Along each flank of a tug's body runs one of these, as part of a welded eight-sided ring that carries the covers. From its middle, the neighbouring corner rails' centre lines meet its own 411 mm to either side, and turn inward by 45 degrees. They are 30 mm square. Two 30 mm square posts support it from below, 256 mm ahead of the middle and 125 mm behind it. People lean on the rim: take 500 N down at the ring's rear end, 380 mm beyond the rear post, with no help from the other flank. Indoors, dry; 400 a year.

I use square tube, 30 × 30 × 2 mm in S235, because its flat faces meet posts and corner rails without shaping. The worst bending is 500 × 380 = 190 N m at the rear post. With its rounded corners the section has 1,865 mm³, so the stress is 102 MPa, well under the 235 MPa yield.

The ring turns 45 degrees at each corner, so both ends are sawn at 22.5 degrees. The corner rail, cut to the same angle, then shows an equal face and the weld closes all round. The length is 823 mm on the centre line and longest on the outer side. There are no holes: posts, brackets and cross members are all welded to its faces, so a saw is the only machine that it needs.

CAD program (build123d, mm):

```python
"""Side rail, drawn along z from its middle: its rear end is at +z, and the ring's outer side at +x."""

import math
from build123d import *

END, SIDE, CORNER = 550, 300, 120  # half length, half width, cut-off corners
BELT, SEAM = 560, 3
SKIN = 1.5
COVER_TOP = BELT - SEAM
HOOD_H = 185
HOOD_T = 3.3
HOOD_TOP = BELT + HOOD_H
PLATE = 8
DECK_Z = 182
DECK_TOP = DECK_Z + PLATE
TUBE = 30
TUBE_WALL = 2
RAIL_IN = 45  # middle of the rails behind the skin
RAIL_Y = SIDE - RAIL_IN
RAIL_TOP = COVER_TOP - SKIN
MITRE = 22.5
RAIL_CUT = RAIL_IN * math.tan(math.radians(MITRE))
FOOT_T = 8
MAST_PLATE_T = 8
MAST_TOP = HOOD_TOP - HOOD_T - MAST_PLATE_T
TUBES = {  # length on the centre line, mitre
    "side_rail": (2 * (END - CORNER - RAIL_CUT), MITRE), "end_rail": (2 * (SIDE - CORNER - RAIL_CUT), MITRE),
    "corner_rail": (CORNER * math.sqrt(2) - 2 * RAIL_CUT, MITRE), "cross_rail": (2 * RAIL_Y - TUBE, 0),
    "post": (RAIL_TOP - TUBE - DECK_TOP - FOOT_T, 0), "mast": (MAST_TOP - RAIL_TOP, 0)}
BOTH = (-1, 1)


def polar(radius, angle):
    return radius * math.cos(math.radians(angle)), radius * math.sin(math.radians(angle))


def box_section(w, h, t):
    with BuildSketch() as section:
        RectangleRounded(w, h, 1.5 * t)
        RectangleRounded(w - 2 * t, h - 2 * t, 0.5 * t, mode=Mode.SUBTRACT)
    return section.sketch


name = "side_rail"

length, mitre = TUBES[name]
with BuildPart() as tube:
    extrude(box_section(TUBE, TUBE, TUBE_WALL), amount=length / 2 + TUBE, both=True)
    for s in BOTH:
        along, across = polar(1, mitre)
        split(bisect_by=Plane((0, 0, s * length / 2), z_dir=(across, 0, -s * along)))

result = tube.part
```
